The ends of a conveyor drum are aluminium castings, and detergent would attack them. Design the cover that protects each casting's face and rim. The datum is the casting's front face.

- The casting's rim is 78.6 mm across, with a 1.2 mm bevel at the front.
- The steel shell begins 4.39 mm behind the face and is 80 mm across; the cover should run flush with it.
- A rubber seal sits in a 50 mm recess in the face and stands 0.3 mm proud. The cover must press it flat and keep it in.
- A fixed flange 45 mm across passes through the middle while the cover turns.
- An oil plug's head, 10.5 mm across on a 31.5 mm radius, lies 0.29 mm below the face and must be hidden.
- A fixed bracket stands 3.6 mm in front.
- Fastening must leave no screw heads to trap dirt.
- Yearly need: 20,000.

A thin stainless 304 cup gives the casting a washable skin for much less metal than a solid stainless end. At 20,000 a year it is blanked from 0.61 mm strip, drawn in one stroke and pierced.

The outside is 80 mm, flush with the shell. The inside is then 78.78 mm, leaving 0.09 mm all round for adhesive on the rim. The cup is 4.8 mm high overall, so its edge stops 0.2 mm short of the shell and the flat face can seat first. Left empty, that gap would open a 0.2 mm ring of the aluminium rim to detergent. So the adhesive is an epoxy that withstands detergent, and once cup and shell are both on the casting, the gap is filled with it all round and wiped flush. Any epoxy squeezed out past the cup's edge before the shell is on is wiped away, or it would hold the shell off the rim.

The outer corner has a 2.5 mm radius, leaving 1.89 mm inside. That is about three sheet thicknesses, which draws without tearing. The bevel's sharp edges reach up to 0.09 mm into this curve, so they must be broken before the cup will seat.

The 47.5 mm hole leaves 1.25 mm all round the turning gap to the flange, and covers the edge of the 50 mm recess by the same amount. That overlap holds the seal down.

CAD program (CadQuery, mm):

```python
"""Jacket. z = 0 is its outer face and z runs into the drum; the casting's front face lies at z = 0.61."""

import cadquery as cq

END_D = 80
JACKET_T, JACKET_R, JACKET_H, JACKET_HOLE = 0.61, 2.5, 4.8, 47.5  # the shell begins at z = 5; epoxy fills the gap

r, hole = END_D / 2, JACKET_HOLE / 2
jacket = (
    cq.Workplane("XZ")
    .moveTo(hole, 0)
    .lineTo(r - JACKET_R, 0)
    .tangentArcPoint((r, JACKET_R), relative=False)
    .lineTo(r, JACKET_H)
    .lineTo(r - JACKET_T, JACKET_H)
    .lineTo(r - JACKET_T, JACKET_R)
    .tangentArcPoint((r - JACKET_R, JACKET_T), relative=False)
    .lineTo(hole, JACKET_T)
    .close()
    .revolve(360, (0, 0, 0), (0, 1, 0))
)

result = jacket
```
